Design the wheel body for a 1 kg rover; forty are made a year. It goes on a plastic gear-motor shaft, 5.4 mm across with two flats 3.7 mm apart, which stands 9 mm out of the gear case. The wheel's mid-plane must lie 14.2 mm from that case. A peg, 4 mm across and 2 mm high, stands on the case 11 mm from the axis.

A rubber tyre snaps on. Its two beads measure 46.4 mm inside when relaxed, are 2.5 mm wide and have their outer faces 22.4 mm apart; above them its bore is 51 mm. The wheel carries up to 5 N and a stall torque of 0.08 N m, and must come off again without glue or screws.

Forty a year don't pay for a mould, so the rim is sintered in PA12 with its axis upright, which keeps the barrel round. A socket this small sinters tight by 0.1 to 0.3 mm, too loose a tolerance for a press fit. It is therefore milled to 3.62 mm across the flats, 0.08 mm under the shaft. I expect about 50 N to push it on or off. Corner reliefs of 1.2 mm give the cutter room. The socket is 7.3 mm deep, and its floor stops the shaft where the mid-plane is right.

The bead seats are 47.6 mm across, so the rubber stays stretched by 2.6 %. Each bead lies between a 51 mm lip and a 1.2 mm rib. The barrel is 25 mm wide and 1.3 mm thick under the tyre. Its 45 mm bore runs straight out to the outer face, as it does on the inner side. A step 1 mm deep and 1 mm long at the outer end would come within 0.42 mm of the bead seat's corner and hold the lip too weakly, for sintered PA12 wants about 0.8 mm at least; without one the barrel keeps 1.3 mm there. Five ribbed spokes join it to the hub near the outer side, which leaves the inner side hollow for the peg.

CAD program (build123d, mm):

```python
"""Rim. The origin is on the axis in the wheel's mid-plane; +z points away from the gear case."""

import math
from build123d import *

TRACK = 140
TYRE_WALL = 2.5
RIM_D = 51  # over the lips
RIM_W = 25
RIM_SEAT_D = 47.6
RIM_BORE = 45
RIM_LIP = 1.3
SPOKES = 5
SPOKE_TIP = 4.4
STAR_ROOT_R = 9
STAR_T = 4
STAR_TOP = (10.4, 8.4)  # at the dome and at the barrel, from the mid-plane
DOME_D = 15.5
DOME_H = 3
DIMPLE_R = 13.7
RIM_LEDGE = (42.6, 1, 5)  # a ring behind the spokes' tips: its bore, and its faces from the mid-plane
HUB_D = 9
HUB_ROOT_D = 14  # from the mid-plane to the star
HUB_PRESS = 0.08  # across the shaft's flats, in a milled socket: about 50 N on and off
HUB_RELIEF_D = 1.2  # in the socket's corners
CASE_T = 18.8
SHAFT_D = 5.4
SHAFT_FLAT = 3.7
SHAFT_OUT = 9
BANK_W = 68
PAD = (26, 16, 3)  # between the rover's body, BANK_W wide, and each gear case
CASE_X = BANK_W / 2 + PAD[2]
HUB_DEPTH = CASE_X + CASE_T + SHAFT_OUT - (TRACK - RIM_W) / 2
CUT = Mode.SUBTRACT


def slab(x0, x1, y0, y1, z0, z1, mode=Mode.ADD):
    with Locations(((x0 + x1) / 2, (y0 + y1) / 2, (z0 + z1) / 2)):
        Box(abs(x1 - x0), abs(y1 - y0), abs(z1 - z0), mode=mode)


def disc(d, z0, z1, at=(0, 0), mode=Mode.ADD):
    with Locations((*at, (z0 + z1) / 2)):
        Cylinder(d / 2, abs(z1 - z0), mode=mode)


def flatted(d, across, z0, z1, mode=Mode.ADD):
    """A round bar with two flats that face y."""
    with BuildSketch(Plane.XY.offset(z0)) as outline:
        Circle(d / 2)
        Rectangle(d + 1, across, mode=Mode.INTERSECT)
    extrude(outline.sketch, amount=z1 - z0, mode=mode)


def polar(radius, angle):
    return radius * math.cos(angle), radius * math.sin(angle)


edge, lip, seat, bore = RIM_W / 2, RIM_D / 2, RIM_SEAT_D / 2, RIM_BORE / 2
high, low = STAR_TOP
ledge, ledge_back, ledge_front = RIM_LEDGE
with BuildPart() as star:
    with BuildSketch(Plane.XZ):
        Polygon((0, high - STAR_T), (DOME_D / 2, high - STAR_T), (seat - 0.5, low - STAR_T), (seat - 0.5, low), (DOME_D / 2, high), (0, high), align=None)
    revolve(axis=Axis.Z)
    with BuildSketch() as spokes:
        corners = []
        for k in range(SPOKES):
            turn = 2 * math.pi * k / SPOKES
            half = SPOKE_TIP / 2 / bore * 0.8
            corners += [polar(seat, turn - half), polar(seat, turn + half), polar(STAR_ROOT_R, turn + math.pi / SPOKES)]
        Polygon(*corners, align=None)
        fillet([v for v in spokes.vertices() if math.hypot(v.X, v.Y) < bore], 5)
    extrude(amount=edge, mode=Mode.INTERSECT)
    under_face = lambda p: high - (high - low) * (math.hypot(p.X, p.Y) - DOME_D / 2) / (seat - DOME_D / 2) - p.Z
    fillet([e for e in star.edges() if e.geom_type not in (GeomType.CIRCLE, GeomType.LINE) and under_face(e.center()) < 1], 1.1)
with BuildPart() as rim:
    with BuildSketch(Plane.XZ) as barrel:
        Polygon((bore, -edge), (lip, -edge), (lip, RIM_LIP - edge), (seat, RIM_LIP - edge), (seat, edge - RIM_LIP),
                (lip, edge - RIM_LIP), (lip, edge), (bore, edge),
                (bore, ledge_front), (ledge / 2, ledge_front), (ledge / 2, ledge_back), (bore, ledge_back), align=None)
        fillet([v for v in barrel.vertices() if abs(v.Y) > edge - 0.01], 0.5)
    revolve(axis=Axis.Z)
    for way in (1, -1):  # ribs behind the tyre's beads
        inside = edge - RIM_LIP - TYRE_WALL
        with BuildSketch(Plane.XZ):
            with Locations((seat + 0.3, way * (inside - 0.6))):
                Rectangle(1.8, 1.2)
        revolve(axis=Axis.Z)
    add(star.part)
    with BuildSketch(Plane.XZ):  # centre dome
        with BuildLine():
            TangentArc((0, high + DOME_H), (DOME_D / 2 - 0.3, high + 0.8), tangent=(1, 0))
            Polyline((DOME_D / 2 - 0.3, high + 0.8), (DOME_D / 2, high - 0.2), (0, high - 0.2), (0, high + DOME_H))
        make_face()
    revolve(axis=Axis.Z)
    disc(HUB_D, -edge, high - 1)
    disc(HUB_ROOT_D, 0, high - 1)
    with PolarLocations(0, SPOKES):
        slab(HUB_D / 2 - 1, bore + 0.5, -0.7, 0.7, 0, low - 1.5)  # rib behind each spoke
    with PolarLocations(DIMPLE_R, SPOKES):
        with Locations((0, 0, high - 0.2)):
            Sphere(1.1, mode=CUT)
    flatted(SHAFT_D, SHAFT_FLAT - HUB_PRESS, -edge, HUB_DEPTH - edge, mode=CUT)  # TT motor shaft, two flats; it stops on the socket's floor
    chamfer(min(rim.faces().filter_by(Plane.XY).group_by(Axis.Z)[0], key=lambda f: f.area).inner_wires()[0].edges(), 0.5)
    with GridLocations(math.sqrt(SHAFT_D**2 - SHAFT_FLAT**2), SHAFT_FLAT, 2, 2):
        disc(HUB_RELIEF_D, -edge, HUB_DEPTH - edge, mode=CUT)

result = rim.part
```
